Under a bead-chain wheel we need a guide that keeps the beads in their pockets and leads them in from both strands. A fitter has to take it off by hand, lay in a closed chain and put it back.

Origin: the wheel's axis, at the seat the guide stands on; Z points forward. The wheel's tips are at radius 15.4, and 4.5 mm beads run at radius 13.5, centred on Z 3. Both strands go straight up from the wheel's sides. Two pegs stand at (±10.5, -24), 3.6 mm at the root, slightly tapered, 7.5 mm tall. A cover closes the space at Z 10.7 and, round the outside, at radius 19.9.

It sees only the push of slack beads, at 42 mm/s. Dry indoor air; 60,000 pieces a year.

The guide is a half ring, 1.8 mm thick, with an inner radius of 16.7 mm. The beads reach 13.5 + 2.25 = 15.7 mm, so they run with about 1 mm of air but can't climb out over the tips. Straight horns carry on 4 mm above the axis, 4.9 mm with their round ends. The wheel's tips cross the beads' line higher up, at √(15.4² − 13.5²) = 7.4 mm, so the horns don't line the beads up before they meet the wheel; they guide them on into their pockets.

It is 10.5 mm tall, 0.2 mm short of the cover, which therefore holds it down. No clip or screw is needed. Two sleeves as long as the pegs go over them with about 0.2 mm of play, so it lifts straight off after 7.5 mm. Flared mouths help the fitter find the pegs.

Moulded acetal suits rubbing beads without grease. A flat foot, also 1.8 mm, joins the ring to the sleeves.

The part in CadQuery (millimetres):

```python
"""Chain guide. It keeps the beads in their pockets, and its straight horns lead them in. It lifts off its pegs to take the chain, and the cover traps it"""

import cadquery as cq

PIN_DRAFT = 0.6
CHAMFER = 0.3
HUMP_Z = 23.3
GUIDE_R, GUIDE_T, GUIDE_HORN, GUIDE_FRONT, GUIDE_FOOT, GUIDE_HALF = 16.7, 1.8, 4, 33.8, -28, 15
PEG_D, PEG_H, PEG_PLAY, PEGS, SLEEVE_D = 3.6, 7.5, 0.2, [(s * 10.5, -24) for s in (-1, 1)], 6.8

r = GUIDE_R + GUIDE_T / 2
outer = GUIDE_R + GUIDE_T

wall = (
    cq.Workplane("XY")
    .moveTo(-outer, GUIDE_HORN)
    .lineTo(-outer, 0)
    .threePointArc((0, -outer), (outer, 0))
    .lineTo(outer, GUIDE_HORN)
    .threePointArc((r, GUIDE_HORN + GUIDE_T / 2), (GUIDE_R, GUIDE_HORN))
    .lineTo(GUIDE_R, 0)
    .threePointArc((0, -GUIDE_R), (-GUIDE_R, 0))
    .lineTo(-GUIDE_R, GUIDE_HORN)
    .threePointArc((-r, GUIDE_HORN + GUIDE_T / 2), (-outer, GUIDE_HORN))
    .close()
    .extrude(GUIDE_FRONT - HUMP_Z, taper=PIN_DRAFT)
)
plate = (
    cq.Workplane("XY", origin=(0, GUIDE_FOOT, 0))
    .box(2 * GUIDE_HALF, -GUIDE_FOOT - GUIDE_R / 3, GUIDE_T, centered=(True, False, False))
    .edges("|Z")
    .fillet(3)
    .cut(cq.Workplane("XY").circle(r).extrude(GUIDE_T))
)
sleeves = cq.Workplane("XY").pushPoints(PEGS).circle(SLEEVE_D / 2).extrude(PEG_H, taper=PIN_DRAFT)
bores = cq.Workplane("XY").pushPoints(PEGS).circle((PEG_D + PEG_PLAY) / 2).extrude(PEG_H, taper=PIN_DRAFT)
lead_ins = (
    cq.Workplane("XY")
    .pushPoints(PEGS)
    .circle((PEG_D + PEG_PLAY) / 2 + 2 * CHAMFER)
    .extrude(2 * CHAMFER + PEG_PLAY / 2, taper=45)
)

result = wall.union(plate).union(sleeves).cut(bores).cut(lead_ins)
```
